We need the inner support in the base of a palletizing robot, 60 a year. It stands on the floor plate, around that plate's 380 mm cable opening, and carries a deck whose underside lies 141.9 mm higher. On the deck sits a slewing ring, bolted on a circle of 412 mm; the support should stand under those bolts. An outer drum, 744 mm inside, surrounds everything.

From above come 12 kN of weight and 5 kN m of tilt. When the robot runs onto its end stop, there is also a short twist of 26 kN m. A cable loom 46 mm thick enters level from one side, 86.6 mm above the floor plate, through a bought rubber grommet for a 70 mm hole. Dry indoor use.

The load arrives on a circle, so a plain ring wall carries it straight down. I roll it from 7.94 mm S235 sheet and weld the seam. At 430 mm outside and 414 mm inside, the middle of the wall stands only 5 mm outside the 412 mm bolt circle, and the wall is clear of the 380 mm opening.

The height is 141.9 mm, from plate to deck. Tilt gives 5 kN m / 1,090 cm³ = 4.6 MPa and weight adds 1 MPa. The twist gives 26 kN m / (2 × 0.14 m² × 7.94 mm) = 12 MPa of shear. All are low, even with the opening cut out.

The 70 mm cable hole is centred 86.6 mm up. It is laser cut in the flat sheet before rolling, so its edges open slightly outward in the finished wall. Both ends stay square for welding to floor plate and deck.

CAD program (build123d, mm):

```python
"""Core."""

import math
from build123d import *

UP, DOWN, RIGHT, LEFT, FRONT, BACK = (0, 0, 1), (0, 0, -1), (1, 0, 0), (-1, 0, 0), (0, 1, 0), (0, -1, 0)
MIDDLE = [(0, 0)]
CUT = Mode.SUBTRACT
T8 = 7.94
T13 = 12.7
T25 = 25.4
CORE_D = 430
CORE_HOLE = 70
DECK_TOP = 180
INLET_Z = 112


def facing(way, x=0.0, y=0.0, z=0.0):
    """A frame whose z looks that way; on upright faces its y is up."""
    across = {UP: RIGHT, DOWN: RIGHT, BACK: RIGHT, FRONT: LEFT, RIGHT: FRONT, LEFT: BACK}[way]
    return Plane((x, y, z), across, way).location


def boss(d, z0, z1, at=MIDDLE, face=Location(), mode=Mode.ADD):
    with Locations(*[face * Pos(x, y, (z0 + z1) / 2) for x, y in at]):
        Cylinder(d / 2, abs(z1 - z0), mode=mode)


def drilled(d, at=MIDDLE, face=Location()):
    with Locations(*[face * Pos(x, y) for x, y in at]):
        Hole(d / 2)


d = CORE_D
height = DECK_TOP - T13 - T25
hole = CORE_HOLE

with BuildPart() as p:
    boss(d, 0, height)
    drilled(d - 2 * T8)
    for radius in (d / 2 - 2 * T8, d / 2 + 1):
        with BuildSketch(Plane(facing(BACK, 0, -radius, INLET_Z - T25))):
            Ellipse(radius * math.tan(hole / (d - T8)), hole / 2)
    loft(mode=CUT)

result = p.part
```
